This rail guides one side of a 55 x 1 strip through a blanking die and houses two sprung pushers. Datum: die centre and top face; the strip runs along y.

The opposite rail's edge is at x = -27.65, and the strip is pressed against it. The die ends at y = ±70. M5 x 10 screws (heads 8.5 x 5) enter the die at (41, ±30) and 25 mm wide cross-bars at (45, ±142). Dowels of 5 stand 5 high at (51, ±18).

Pushers sit at y = ±54, their noses at x = 27.35: nose 13.8 wide and 9.9 long; ears 30 wide, 7 long, 4.8 high; middle 20 wide, 7.8 high. Each may come out 0.6. The spring behind is 29 long, 4.7 high and needs 5.4 of depth. Both must stay down.

A pad descends to 8.3 for y within ±44. At each feed a hand lifts the strip over a stop pin 4 mm high at y = -35.5; while the strip's far end is at y = 386, it is tilted up by 0.58° about that end. It must not climb the pushers. Ten a year.

The inner edge is at x = 27.65, which gives the strip 0.3 mm of play along the die. Beyond the die the edge falls back by 0.6 for a curved strip, and the ends flare by 8 mm for threading it in.

The rail is 8 thick, under the pad's 8.3, and 315 long, so it covers the cross-bars. Outside the die, lips 2 mm wide hang over the strip at 6.5. The tilted strip stands highest where it leaves the outgoing lips, at y = -144: its top is at (386 + 144) x sin 0.58° + 1 = 6.4, so it passes with only 0.1 to spare. As the strip is used up, the tilt must grow: with the far end at y = 254, clearing the pin brings the top to 4 x (254 + 144) / (254 + 35.5) + 1 = 6.5, which is at the lips. From there on the hand must raise the tail as well: lifted level by 4.3, the strip has its top at 5.3 and passes. The lips keep its underside below 5.5, and the pushers are 7.8 high, so it cannot climb them.

Each notch has a throat of 14 and a shoulder at 27.35 + 9.9 - 0.6 = 36.65, which stops the ears. The chamber behind is 0.6 + 7 + 5.4 = 13 deep. It is 25 wide at the top and 35 wide below 5 mm, so ledges 3 mm thick hold ears and spring down.

I mill it from 42CrMo4 flat bar, which wears better than mild steel. Notch corners are R2.5 for a 5 mm cutter.

CAD program (OpenSCAD, mm):

```openscad
/* Pusher rail. */

$fn = 96;

STRIP_W = 55;
RAIL_DOWEL_D = 5;
RAIL_DOWEL_DEEP = 6;
RAIL_DOWEL_X = 51;
RAIL_DOWEL_Y = 18;
DIE = 140;
RAIL_L = 315;
RAIL_W = 30;
RAIL_T = 8;
RAIL_GAP = STRIP_W + 0.3;
RAIL_X = RAIL_GAP / 2;
FLARE_W = 8;
FLARE_L = 16;
LANE_EASE = 0.6;  // beyond the die each rail falls back so far, for the strip's camber
// lips there let the strip rise over the stop pin, but not over the pushers
LIP_W = 2;
LIP_Z = 6.5;
LIP_RAMP = 12;
RAIL_SCREW_X = 41;
RAIL_SCREW_Y = 30;
BRIDGE_SCREW_X = 45;
BRIDGE_Y = 142;
RAIL_HOLE_D = 5.5;
RAIL_BORE_D = 10;
RAIL_BORE_DEEP = 5.2;
PUSHER_Y = 54;
THROAT_W = 14;
THROAT_L = 9;
CHAMBER_W = 25;
CHAMBER_L = 13;
NOTCH_R = 2.5;
// its ledges hold pusher and leaf down
RECESS_W = 35;
RECESS_H = 5;
eps = 0.01;

function pair(x, y) = [[x, -y], [x, y]];

// Close a half outline, given at +y, with its mirror image at -y.
function both_halves(half) = concat(
    [for (p = half) [p.x, -p.y]],
    [for (i = [len(half) - 1 : -1 : 0]) half[i]]
);

RAIL_SCREWS = pair(RAIL_SCREW_X, RAIL_SCREW_Y);
BRIDGE_SCREWS = pair(BRIDGE_SCREW_X, BRIDGE_Y);
RAIL_DOWELS = pair(RAIL_DOWEL_X, RAIL_DOWEL_Y);
PUSHERS = [-PUSHER_Y, PUSHER_Y];

// A rail on the +x side of the strip, flared at both ends: at the height of the strip, or of the lips.
module rail_outline(lips = false) {
    flare = RAIL_L / 2 - FLARE_L;
    edge = lips
        ? [[RAIL_X - LIP_W, DIE / 2 + LIP_RAMP], [RAIL_X - LIP_W, flare]]
        : [[RAIL_X + LANE_EASE, flare]];
    polygon(both_halves(concat(
        [[RAIL_X, DIE / 2]],
        edge,
        [[RAIL_X + FLARE_W, RAIL_L / 2], [RAIL_X + RAIL_W, RAIL_L / 2]]
    )));
}

module counterbore_hole() {
    translate([0, 0, -eps])
        cylinder(d = RAIL_HOLE_D, h = RAIL_T + 2 * eps);
    translate([0, 0, RAIL_T - RAIL_BORE_DEEP])
        cylinder(d = RAIL_BORE_D, h = RAIL_BORE_DEEP + eps);
}

module plain_rail() {
    difference() {
        union() {
            linear_extrude(RAIL_T)
                rail_outline();
            translate([0, 0, LIP_Z])
                linear_extrude(RAIL_T - LIP_Z)
                    rail_outline(lips = true);
        }
        for (p = concat(RAIL_SCREWS, BRIDGE_SCREWS))
            translate(p)
                counterbore_hole();
        for (p = RAIL_DOWELS)
            translate([p.x, p.y, -eps])
                cylinder(d = RAIL_DOWEL_D, h = RAIL_DOWEL_DEEP + eps);
    }
}

// A T-shaped notch about y = 0, begun out in the strip's lane.
module notch_sketch(width) {
    offset(r = NOTCH_R) offset(delta = -NOTCH_R)
        offset(r = -NOTCH_R) offset(delta = NOTCH_R)
            polygon(both_halves([
                [RAIL_X - THROAT_L, THROAT_W / 2],
                [RAIL_X + THROAT_L, THROAT_W / 2],
                [RAIL_X + THROAT_L, width / 2],
                [RAIL_X + THROAT_L + CHAMBER_L, width / 2]
            ]));
}

difference() {
    plain_rail();
    for (y = PUSHERS)
        translate([0, y, -eps]) {
            linear_extrude(RAIL_T + 2 * eps)
                notch_sketch(CHAMBER_W);
            linear_extrude(RECESS_H + eps)
                notch_sketch(RECESS_W);
        }
}
```
